- Holds a phone cradle on a car's vent blade, 1.5 to 3 mm thick, and carries the cradle's swivel ball.
- Datum: the ball's centre, distances measured toward the vent.
- Ball: its underside is at 5.4 mm. A pocket, 7.4 mm wide with flats 6.4 mm apart, runs up from there to 2.2 mm. A 2.6 mm screw comes through it and ends at 8.7 mm.
- Socket mouth: 14.3 mm wide at 2.3 mm. The part must tilt 25° or more in it.
- A soft lining, 0.9 mm thick, will cover the inside and must not peel. It meets the blade on two ridges, at 22.2 and 40.7 mm, and from the other side about midway between them.
- Tipping load: 0.13 N m at rest.
- It is pushed on and pulled off by hand, without tools.
- 200,000 a year, in cars that reach 80 °C.

Pushed on without tools, the part must be its own spring. It is a loop with two prongs, 18.4 mm across outside, 3.4 mm thick in the loop and 15.5 mm high. One prong is straight. The other bows toward it about midway between the ridges, so a blade is held on three lines. Bare, the prongs come within 2.7 mm, which the lining and its ridges almost close. The bowed prong's tip flares to let the blade in.

PC-ABS stands the heat, but it will relax: on a 3 mm blade the stress is an estimated 30 MPa, and some grip will be lost. A steel spring would keep it, at the price of another piece.

A 9.6 mm neck meets the socket's mouth at 32° of tilt. Its end is a 7.2 mm key with two flats and a 2.1 mm hole for the screw.

The mould opens along the loop's axis, and only the screw hole needs a side core. A 1.6 mm stud on the bowed prong keys the lining.

CAD program (CadQuery, mm):

```python
"""Clip. The ball's centre, the brief's datum, is at y = -1.3, and the vent lies toward -Y."""

from math import cos, radians, sin, sqrt, tan
import cadquery as cq

FINE_DRAFT = 0.5
ROUND = 0.4
BALL_D = 15
BALL_Y = -1.3
BALL_END_D = 10.5
NECK_D = 9.6
BALL_END_Y = BALL_Y - sqrt(BALL_D**2 - BALL_END_D**2) / 2
WEB_Y = -3.5
HEAD_Y = -2
KEY_D = 7.2
KEY_FLATS = 6.2
SCREW_LENGTH = 8
PILOT_D = 2.1
CLIP_HEIGHT, CLIP_DRAFT, CLIP_TIP_R = 15.5, 1.5, 3.5
LOOP_Y, LONG_TIP_Y, SHORT_TIP_Y = -17.7, -47.3, -42.3
LOOP_R, SLOT_R, LINER = 9.2, 5.8, 0.9
OUTSIDE = [(0, LOOP_R, 114), (1.5, 16, -19)], [(0, LOOP_R, -135), (1.6, 11, 64)]
SLOT = [(0, SLOT_R, 109), (1.8, 20, -14)], [(0, SLOT_R, -129), (2.6, 14.5, 64)]
STUD_Y, STUD_D = -39.5, 1.6  # on the short prong, flush with the liner


def lean(length, angle):
    return length * tan(radians(angle))


def key():
    """The end of the neck, with two flats."""
    length = WEB_Y - BALL_END_Y
    near, far = KEY_FLATS / 2, KEY_FLATS / 2 + lean(length, FINE_DRAFT)
    flats = (
        cq.Workplane("YZ")
        .polyline([(WEB_Y, -near), (WEB_Y, near), (BALL_END_Y, far), (BALL_END_Y, -far)])
        .close()
        .extrude(BALL_D / 2, both=True)
    )
    return (
        cq.Workplane("XZ", origin=(0, WEB_Y, 0))
        .circle(KEY_D / 2)
        .extrude(length, taper=-FINE_DRAFT)
        .intersect(flats)
    )


def side_points(rows, hand, inset):
    """Points along one side of an outline, from the top of the loop to past the tip."""
    x, y = 0, LOOP_Y + rows[0][1] - inset
    way = 180 if hand > 0 else 0
    points = [(x, y)]
    for straight, radius, turn in rows:
        if straight:
            x, y = x + straight * cos(radians(way)), y + straight * sin(radians(way))
            points.append((x, y))
        r = radius - (inset if turn * hand > 0 else -inset)
        r = r if turn > 0 else -r
        cx, cy = x - r * sin(radians(way)), y + r * cos(radians(way))
        for angle in (way + turn / 2, way + turn):
            x, y = cx + r * sin(radians(angle)), cy - r * cos(radians(angle))
            points.append((x, y))
        way += turn
    end_y = LONG_TIP_Y - 2
    points.append((x + (end_y - y) / tan(radians(way)), end_y))
    return points


def outline(sides, inset=0, z=0):
    """An outline of the clip, drawn on past the tips."""
    a = side_points(sides[0], 1, inset)
    b = side_points(sides[1], -1, inset)
    return (
        cq.Workplane("XY", origin=(0, 0, z))
        .moveTo(*a[0])
        .threePointArc(a[1], a[2])
        .lineTo(*a[3])
        .threePointArc(a[4], a[5])
        .lineTo(*a[6])
        .lineTo(*b[6])
        .lineTo(*b[5])
        .threePointArc(b[4], b[3])
        .lineTo(*b[2])
        .threePointArc(b[1], b[0])
        .close()
    )


def slot(inset):
    """The opening of the clip, narrowest at half height."""
    return (
        outline(SLOT, inset, -CLIP_HEIGHT / 2 - 1)
        .extrude(CLIP_HEIGHT / 2 + 1, taper=FINE_DRAFT)
        .mirror("XY", union=True)
    )


def side_view(tip_y, side):
    """One half of the clip's side view, with its rounded tip."""
    top = CLIP_HEIGHT / 2
    slope = radians(2 * CLIP_DRAFT)
    middle = (radians(90) + slope) / 2
    # centre of the upper tip radius
    y = tip_y + lean(top - CLIP_TIP_R, 2 * CLIP_DRAFT) + CLIP_TIP_R / cos(slope)
    z = top - CLIP_TIP_R
    start_y, start_z = y - CLIP_TIP_R * cos(slope), z + CLIP_TIP_R * sin(slope)
    mid_y, mid_z = y - CLIP_TIP_R * cos(middle), z + CLIP_TIP_R * sin(middle)
    return (
        cq.Workplane("YZ", origin=(-0.5, 0, 0))
        .moveTo(tip_y, 0)
        .lineTo(start_y, -start_z)
        .threePointArc((mid_y, -mid_z), (y, -top))
        .lineTo(0, -top)
        .lineTo(0, top)
        .lineTo(y, top)
        .threePointArc((mid_y, mid_z), (start_y, start_z))
        .close()
        .extrude(side * 2 * LOOP_R)
    )


def on_rim(edge):
    """Whether an edge runs round the top, the bottom or a tip."""
    c = edge.Center()
    if edge.BoundingBox().ylen < 0.1:  # straight across a prong
        return False
    return abs(c.z) > CLIP_HEIGHT / 2 - 1 or (abs(c.z) > 1 and c.y < SHORT_TIP_Y + 2)


def prongs():
    """Loop and prongs with their lining, as one solid."""
    return (
        outline(OUTSIDE)
        .extrude(CLIP_HEIGHT / 2 + 1, taper=CLIP_DRAFT)
        .mirror("XY", union=True)
        .cut(slot(LINER))
        .intersect(side_view(LONG_TIP_Y, -1).union(side_view(SHORT_TIP_Y, 1)))
        .edges()
        .filter(on_rim)
        .fillet(ROUND)
    )


def lining():
    """The liner's share of the prongs: their inside and the short tip, less a stud that keys it."""
    cap = (
        cq.Workplane("YZ")
        .polyline([
            (SHORT_TIP_Y + LINER, 0),
            (SHORT_TIP_Y + 2 * LINER, LOOP_R),
            (LONG_TIP_Y, LOOP_R),
            (LONG_TIP_Y, -LOOP_R),
            (SHORT_TIP_Y + 2 * LINER, -LOOP_R),
        ])
        .close()
        .extrude(LOOP_R)
    )
    stud = cq.Workplane("YZ").moveTo(STUD_Y, 0).circle(STUD_D / 2).extrude(LOOP_R)
    return slot(0).union(cap).cut(stud)


def pilot():
    """The pilot hole for the screw."""
    return (
        cq.Workplane("ZX", origin=(0, HEAD_Y - SCREW_LENGTH - 0.7, 0))
        .circle(PILOT_D / 2)
        .extrude(SCREW_LENGTH, taper=-FINE_DRAFT)
    )


neck = (
    cq.Workplane("XZ", origin=(0, BALL_END_Y, 0))
    .circle(NECK_D / 2)
    .extrude(BALL_END_Y - LOOP_Y - SLOT_R + 0.5)
)

result = prongs().union(neck).union(key()).cut(lining()).cut(pilot())
```
